- Rear housing of a 45 × 200 mm three-pole busbar adapter, 690 V; 50,000 a year. Datum: x from mid-plane, y back from the face of the adapter's mounting rails, 10 ahead of this housing's head, z up from the bottom.
- Bars: top edges at z 46, 106, 166; front faces at y 34.15; up to 10 thick. Each presses 50 N rearwards on a clip-in foot: fingers 4 wide, 5.4 over barbs, at y 51, catching 1.5 above the bar's top edge.
- Copper strips, 6.5 wide, at x -10.5, 0, 10.5, touch the top, middle and bottom bars, in that order, 5.5 below their top edges. Leaf springs, 6.5 wide, press them there from the cover's back; the housing has a rest for each leaf's lower foot.
- Terminal springs, 8.4 wide, reach y 49.3 and z 197. A blade levers between them and the housing.
- Cover meets at y 23 and pulls forward with 135 N through 9 mm arms at x ±20.4, z 28, 68, 105, and 187 on the left.
- Latches, 3.4 thick, at x ±18.5 on a 6 mm pin at y 39.6, z 177.
- Release, 3.4 × 7.5, at x 18.6, z 194, slides 5.6 on a spring.
- Terminal cap: 1.5 mm slots at x ±5.25, from y 13.6 forward to y 8, take the partitions.
- Side extensions: notches at z 15.3 and 115.4, and 5 mm sockets at y 28.4, z 7.3 and 123.4, on both sides.
- Creepage between poles 10 mm; self-extinguishing.

The base insulates, hangs and locates everything, so it is one moulding in PA6-GF30 V0, a tray with 2 mm side walls and floor.

- **Lanes:** 1.5 mm ribs stand 9 mm high between the strips, and rise further as partitions by the terminals, to lengthen the creepage path.
- **Hooks:** 8.4 mm wide, behind contact windows of 8.6 × 17 mm. The mould reaches through each window to form the hook's throat. A 4.5 mm slot from behind takes the foot, with a catch for its barbs.
- **Terminal chambers:** the roof falls 12° to the rear, so a blade wedges between roof and spring.
- **Latches:** slots outside the lanes, with 6.2 mm bearings for the pin.
- **Release:** the head's right front corner belongs to the base and holds a 4.3 × 8.5 mm tunnel. A peg at its end centres the spring and stops the slide.
- **Cover:** seven catches take its arms. A sprung lance holds the head's right side, where the tunnel leaves no room for an arm.

CAD program (build123d, mm):

```python
"""Base."""

from math import cos, radians, sin, tan
from build123d import *

WIDTH, LENGTH, DEPTH = 45, 200, 63
WALL, RIB, DRAFT, PLAY, SNUG = 2, 1.5, 0.5, 0.2, 0.1
FACE, SHOULDER, SEAM, BACK = 10, 17.4, 23, 34  # depths of the head's front, the side shoulders, the joint with the cover and the back of the tray's floor
HALF, FLOOR = WIDTH / 2, BACK - WALL
INSIDE = HALF - WALL
CEILING = LENGTH - WALL
HEAD_Z, SLOPE_Z, CORNER_X = 165, 172.5, 15.3  # the head's right corner belongs to the base
TROUGH_TOP = 177
TROUGH_END = 170
STRIP_X = 19
END_RIB_X, END_RIB_H, CHEEK_LOW, CHEEK_HIGH = 13, 3.5, 52.3, 54.7
NOTCHES, NOTCH_W = ((15.3, 25.7), (115.4, 29)), 3.5  # height and depth
SOCKETS, SOCKET_D, SOCKET_HOLE = ((28.4, 7.3), (28.4, 123.4)), 5, 2
SNAP_W, SNAP_T, SNAP_Y, SNAP_PLAY, BARB, HEAD_SNAP = 9, 1.2, 31.5, 0.15, 0.6, 187
SNAPS = [(side, z) for side in (-1, 1) for z in (28, 68, 105)] + [(-1, HEAD_SNAP)]
LANCE_Y, LANCE_LOW, LANCE_HIGH, SLIT = 21, 167.4, 171.3, 0.8
BAR_TOP = 166
BAR_PITCH = 60
BAR_FACE = BACK + 0.15
POLE_PITCH = 10.5
POLES = [((k - 1) * POLE_PITCH, BAR_TOP - k * BAR_PITCH) for k in range(3)]  # lane, and top edge of its bar
HOOK_W, HOOK_RISE, HOOK_Y, CLAW_H, HEEL_Y, BARRIER_Y, SOLE_T = 8.4, 15, 61.5, 8, 58.5, 39.4, 2
CLAW_Y = 46
SLOT_W = 4.5
CATCH_H = 9.5
CONTACT_DROP, WINDOW_L, WINDOW_W, GUIDE_Z = 5.5, 17, 8.6, 12
CAP_PLATE = 8
CAP_BOTTOM = 179.3
CAP_BACK = 13.6
CHAMBER_Y, CHAMBER_Z, ROOF_Y, ROOF_SLOPE, ATTIC_Y = 49.6, 182.2, 27.5, 12, 40
STRAP_W = 6.5
STRAP_T = 1.5
LIFT = 1
CROWN_Y = BAR_FACE + LIFT
LEDGE_Y = 27
LEDGE_Z = 179
LEAF_T, LEAF_R, LEAF_FOOT, LEAF_STEEP, LEAF_FLAT, LEAF_NOSE = 0.7, 2.8, 1.5, 40, 15, 4.5  # 42 N on the bar
PIVOT_Y = 39.6
PIVOT_Z = 177
PIN_HEAD = 6.4
TUNNEL_X = 18.6
TUNNEL_W = 4.3
TUNNEL_Z = 194
TUNNEL_H = 8.5
LANE_X = 16.4
SLOT_END = 128
SWING = 21
PIN_D = 6
ARM = 14.7
TUNNEL_END, TUNNEL_FLOOR, TUNNEL_OPEN, RELEASE_END = 54.5, 187.3, 190.5, 41.7
PEG_D = 2.2
STUB_L = 2
KNOB_Y = PIVOT_Y - ARM * sin(radians(SWING / 2))
STROKE = 2 * (PIVOT_Y - KNOB_Y)
SIDES = (-1, 1)


def poly(*corners, radius=0):
    area = sum(a[0] * b[1] - a[1] * b[0] for a, b in zip(corners, corners[1:] + corners[:1]))
    with BuildSketch() as outline:
        Polygon(*(corners if area > 0 else corners[::-1]), align=None)
        if radius:
            fillet(outline.vertices(), radius)
    return outline.sketch


def rect(u0, u1, v0, v1, radius=0):
    return poly((u0, v0), (u1, v0), (u1, v1), (u0, v1), radius=radius)


def centred(u, v, wide, high):
    return rect(u - wide / 2, u + wide / 2, v - high / 2, v + high / 2)


def discs(d, *places):
    with BuildSketch() as outline:
        with Locations(*places):
            Circle(d / 2)
    return outline.sketch


def pad(axis, start, end, *sketches, taper=DRAFT, mode=Mode.ADD):
    """Extrudes sketches along x (drawn in y, z), y (in x, z) or z (in x, y). They narrow by the draft from start to end."""
    plane = {"x": Plane.YZ.offset(start), "y": Plane.XZ.offset(-start), "z": Plane.XY.offset(start)}[axis]
    solids = [extrude(sketch, abs(end - start), taper=taper, mode=Mode.PRIVATE) for sketch in sketches]
    add([plane * (solid.mirror(Plane.XY) if (end < start) != (axis == "y") else solid) for solid in solids], mode=mode)


def cut(axis, start, end, *sketches, taper=DRAFT):
    pad(axis, start, end, *sketches, taper=taper, mode=Mode.SUBTRACT)


def sloped_cut(x0, x1, y0, y1, level, z0, z1, radius=0):
    """A drafted pocket from y0 to y1, with one end at a level and the other sloping from z0 to z1."""
    with BuildPart() as room:
        pad("y", y0, y1, rect(x0, x1, level, z0))
        pad("x", x0, x1, poly((y0, level), (y0, z0), (y1, z1), (y1, level)), taper=0, mode=Mode.INTERSECT)
        if radius:
            fillet(room.faces().sort_by(Axis.Y)[-1].edges().sort_by(Axis.Z)[1:], radius)
    add(room.part, mode=Mode.SUBTRACT)


def reach(heading, legs, thickness):
    """From the start of a bent strip to its end, in y and z."""
    at = Vector()
    for flat, angle, radius in legs:
        chord = (2 * radius + thickness) * sin(radians(abs(angle) / 2))
        at += Vector(flat, 0).rotate(Axis.Z, heading) + Vector(chord, 0).rotate(Axis.Z, heading + angle / 2)
        heading += angle
    return at.X, at.Y


def roof(y):
    """The height of the terminal chambers' roof. It falls to the rear, and so wedges the blade down on the spring."""
    return CEILING - (y - ROOF_Y) * tan(radians(ROOF_SLOPE))


def head_slopes(side):
    """The head's side wall slopes down to the shoulder, in two steps."""
    sloped_cut(side * INSIDE, side * WIDTH, FACE, SHOULDER, HEAD_Z - 1, SLOPE_Z, HEAD_Z)
    sloped_cut(side * STRIP_X, side * WIDTH, FACE, FACE + 2.5, HEAD_Z - 1, HEAD_Z + 2.5, HEAD_Z)


def head_core(side, inner, top):
    """The hollow behind a corner of the head. It keeps clear of the slopes."""
    edge = [(inner, HEAD_Z + RIB), (STRIP_X - 1, HEAD_Z + RIB), (STRIP_X + PLAY, SLOPE_Z - 3), (INSIDE - PLAY, SLOPE_Z + 3), (INSIDE - PLAY, top), (inner, top)]
    return poly(*[(side * x, z) for x, z in edge])


def throat(top):
    """The room in a hook for its bar and for the foot's sole."""
    low = top - CLAW_H
    return poly((BACK, top + 1.5 * SNUG), (CLAW_Y, top), (CLAW_Y, low + 1.5 * SNUG), (HEEL_Y, low), (HEEL_Y, low - 2 * SOLE_T), (BACK, low - 2 * SOLE_T))


TUNNEL = centred(TUNNEL_X, TUNNEL_Z, TUNNEL_W, TUNNEL_H)
LATCH_ROOM = rect(LANE_X, INSIDE - SNUG, HEAD_Z - PLAY, TUNNEL_FLOOR)
WINDOWS = [centred(x, top - CONTACT_DROP, WINDOW_W, WINDOW_L) for x, top in POLES]
CATCHES = [rect(s * (LANE_X + 1), s * (INSIDE + BARB), z - SNAP_W / 2 - PLAY, z + SNAP_W / 2 + PLAY) for s, z in SNAPS]
LANCE_ROOM = rect(FACE + WALL, LANCE_Y + SLIT, LANCE_LOW - SLIT, LANCE_HIGH + SLIT)
LANCE_SLIT = LANCE_ROOM - rect(FACE, LANCE_Y, LANCE_LOW, LANCE_HIGH)


def notches(z, wide):
    return [rect(s * (LANE_X + 0.5), s * WIDTH, z - wide / 2, z + wide / 2) for s in SIDES]


def leaf_path():
    """A bow from the cover's back into the contact's crown. Its lower leg is long, to keep it soft."""
    high, steep, flat = CROWN_Y - STRAP_T - SEAM - LEAF_T, radians(LEAF_STEEP), radians(LEAF_FLAT)
    radii = 2 * LEAF_R + LEAF_T
    short = (high - radii * (1 - cos(steep))) / sin(steep)
    long = (short - LEAF_NOSE) * sin(steep) / sin(flat)
    legs = [(LEAF_FOOT, LEAF_STEEP, LEAF_R), (short, -2 * LEAF_STEEP, LEAF_R), (LEAF_NOSE, LEAF_STEEP - LEAF_FLAT, LEAF_R), (long, LEAF_FLAT, LEAF_R), (LEAF_FOOT, 0, 0)]
    return (LEAF_T / 2, LEAF_FOOT + radii * sin(steep) + short * cos(steep)), -90, legs


ribs, lane = [k * POLE_PITCH for k in (-1.5, -0.5, 0.5, 1.5)], (POLE_PITCH - RIB) / 2
leaf_start, *leaf = leaf_path()
leaf_end = leaf_start[1] + reach(*leaf, LEAF_T)[1]
peg_y = RELEASE_END + STUB_L + STROKE + PLAY
with BuildPart() as base:
    # Tray, end walls with their ribs, and cheeks
    pad("y", SEAM, DEPTH, rect(-HALF, HALF, 0, LENGTH))
    cut("y", DEPTH, BACK, rect(-INSIDE - PLAY, INSIDE + PLAY, WALL - PLAY, CEILING + PLAY, 1))
    cut("x", -HALF, HALF, poly((BACK, END_RIB_H + PLAY), (DEPTH, END_RIB_H - SNUG), (DEPTH, LENGTH - END_RIB_H), (CHEEK_HIGH, LENGTH - END_RIB_H - SNUG),
                               (CHEEK_LOW, BAR_TOP + 0.7), (BARRIER_Y, BAR_TOP + 0.5), (BARRIER_Y, BAR_TOP + SNUG), (BACK, BAR_TOP)), taper=0)
    cut("y", SEAM, FLOOR, poly((-INSIDE, WALL), (INSIDE, WALL), (INSIDE, HEAD_Z), (CORNER_X, HEAD_Z), (CORNER_X, CEILING), (-INSIDE, CEILING)))
    pad("y", BACK, DEPTH, *[rect(s * END_RIB_X - RIB / 2, s * END_RIB_X + RIB / 2, 1, END_RIB_H + PLAY) for s in SIDES])
    # Ribs between the lanes rise into partitions, which follow the slope of the trough in the cover and give 10 mm of creepage
    pad("y", FLOOR, SEAM, *[centred(x, LENGTH / 2, RIB, LENGTH - WALL) for x in ribs])
    pad("y", SEAM, CAP_BACK + PLAY, *[rect(x - (RIB - PLAY) / 2, x + (RIB - PLAY) / 2, TROUGH_END + RIB, LENGTH - 1) for x in ribs[:3]],
        rect(SNUG - LANE_X - PLAY, LANE_X, CEILING, LENGTH))
    cut("x", -LANE_X - 1, POLE_PITCH, poly((SEAM, TROUGH_END + RIB), (FACE + WALL, TROUGH_TOP + RIB), (FACE + WALL, TROUGH_END)), taper=0)
    pad("y", CAP_BACK + PLAY, CAP_PLATE + PLAY, *[rect(x - RIB / 2 + PLAY, x + RIB / 2 - PLAY, CAP_BOTTOM + RIB, CEILING) for x in ribs[1:3]])
    # Terminal chambers under a sloping roof, beside the end of the release's tunnel
    pad("y", BACK, CHAMBER_Y + RIB, rect(-LANE_X, LANE_X, CHAMBER_Z - RIB, LENGTH - 1))
    pad("y", BACK, TUNNEL_END + RIB, rect(LANE_X - RIB, HALF - 1, TUNNEL_OPEN, LENGTH - 1))
    pad("x", ribs[0], ribs[3], poly((ROOF_Y, CEILING), (FLOOR, roof(FLOOR)), (FLOOR, CEILING)), taper=0)
    for x, _ in POLES:
        sloped_cut(x - lane, x + lane, FLOOR, CHAMBER_Y, CHAMBER_Z, roof(FLOOR), roof(CHAMBER_Y))
    sloped_cut(WALL - LANE_X, LANE_X - WALL, CHAMBER_Y + RIB, ATTIC_Y, CEILING, roof(CHAMBER_Y + RIB) + SNAP_T, roof(ATTIC_Y) + SNAP_T)
    # Ledges between each conductor's ears and lugs, guides, a rest and a stop for each leaf's lower foot, and the contacts' windows
    edges = [(x + s * (STRAP_W / 2 + PLAY), x + s * POLE_PITCH / 2, top - CONTACT_DROP) for x, top in POLES for s in SIDES]
    feet = [(x, top - CONTACT_DROP + leaf_end - SLIT) for x, top in POLES]
    pad("y", FLOOR, LEDGE_Y, *[rect(a, b, LEDGE_Z, CHAMBER_Z) for a, b, _ in edges])
    pad("y", FLOOR, SEAM + PLAY, *[rect(a, b, z + k * GUIDE_Z, z + k * GUIDE_Z + RIB) for a, b, z in edges for k in (-2, -1, 1)],
        *[centred(x, z - SNAP_T / 2, POLE_PITCH, SNAP_T) for x, z in feet])
    pad("y", FLOOR, SEAM + LEAF_T + PLAY, *[rect(x - SNAP_T / 2, x + SNAP_T / 2, z - SLIT, z + SLIT + LEAF_FOOT) for x, z in feet])
    cut("y", FLOOR, BACK, *WINDOWS, taper=0)
    # Hooks, cored from behind with a slot and a catch for the foot; barriers between the bars
    pad("y", BACK, HOOK_Y, *[rect(x - HOOK_W / 2, x + HOOK_W / 2, top - CLAW_H - SOLE_T, top + HOOK_RISE) for x, top in POLES])
    for x, top in POLES:
        catch = top - CLAW_H + CATCH_H
        cut("x", x - WINDOW_W / 2, x + WINDOW_W / 2, throat(top), taper=0)
        cut("y", HOOK_Y, BACK + RIB, rect(x - SLOT_W / 2 - BARB, x + SLOT_W / 2 + BARB, catch - SNAP_PLAY, top + HOOK_RISE - RIB))
        cut("y", HOOK_Y, CLAW_Y + WALL, rect(x - SLOT_W / 2, x + SLOT_W / 2, top - 2 * CLAW_H, catch + 1))
    pad("y", BACK, BARRIER_Y, *[rect(SNUG - HALF, HALF - SNUG, top + HOOK_RISE - RIB, top + HOOK_RISE) for _, top in POLES[1:]])
    # Corner of the head, with the release's tunnel
    pad("y", SEAM, FACE, rect(CORNER_X, HALF, HEAD_Z, LENGTH))
    head_slopes(1)
    cut("y", FACE, TUNNEL_END, TUNNEL)
    cut("y", FLOOR, SEAM, LATCH_ROOM)
    cut("y", SEAM, FACE + WALL, head_core(1, LANE_X + SNUG, TUNNEL_FLOOR - SNUG))
    # Spring peg with a lead-in, which stops the release after its stroke and the knob's play in its notch
    pad("y", TUNNEL_END, peg_y + 1, discs(PEG_D, (TUNNEL_X, TUNNEL_Z)), taper=0)
    pad("y", peg_y + 1, peg_y, discs(PEG_D, (TUNNEL_X, TUNNEL_Z)), taper=15)
    # A lance in the corner's inner wall holds the right side of the cover's head down on a post
    cut("x", POLE_PITCH, LANE_X + 0.5, LANCE_SLIT, taper=0)
    pad("z", LANCE_LOW, LANCE_HIGH, poly((CORNER_X + PLAY, LANCE_Y - 6), (CORNER_X - BARB, LANCE_Y - 0.5), (CORNER_X - BARB, LANCE_Y), (CORNER_X + PLAY, LANCE_Y)), taper=0)
    pad("y", FLOOR, SEAM, rect(CORNER_X - BARB - PLAY, ribs[3], LANCE_LOW - PLAY, LANCE_HIGH + PLAY))
    # A slot and a bearing for each latch
    for s in SIDES:
        pad("y", BACK, PIVOT_Y + PIN_D, rect(s * (LANE_X - WALL), s * LANE_X, PIVOT_Z - PIN_D, CHAMBER_Z - 1))
        cut("y", BACK, FLOOR, rect(s * LANE_X, s * (INSIDE - SNUG), SLOT_END, TUNNEL_FLOOR), taper=0)
        cut("x", s * HALF, s * (INSIDE - 1), discs(PIN_HEAD + PLAY, (PIVOT_Y, PIVOT_Z)), taper=0)
    cut("x", -LANE_X, LANE_X, discs(PIN_D + PLAY, (PIVOT_Y, PIVOT_Z)), taper=0)
    # Catches for the cover's snap arms
    cut("y", BACK, SNAP_Y, *CATCHES, taper=0)
    cut("y", CHEEK_HIGH, BACK, centred(-INSIDE, HEAD_SNAP, 2 * (BARB + PLAY), SNAP_W + 1))
    # Notches and sockets for side extensions
    for z, y in NOTCHES:
        cut("y", BACK, y, *notches(z, NOTCH_W))
        cut("y", BACK, FLOOR, *notches(z, 2 * NOTCH_W), taper=0)
    for s in SIDES:
        cut("x", s * HALF, s * (HALF - 0.9), discs(SOCKET_D, *SOCKETS), taper=0)
        cut("x", s * HALF, s * (INSIDE - PLAY), discs(SOCKET_HOLE, *SOCKETS), taper=0)

result = base.part
```
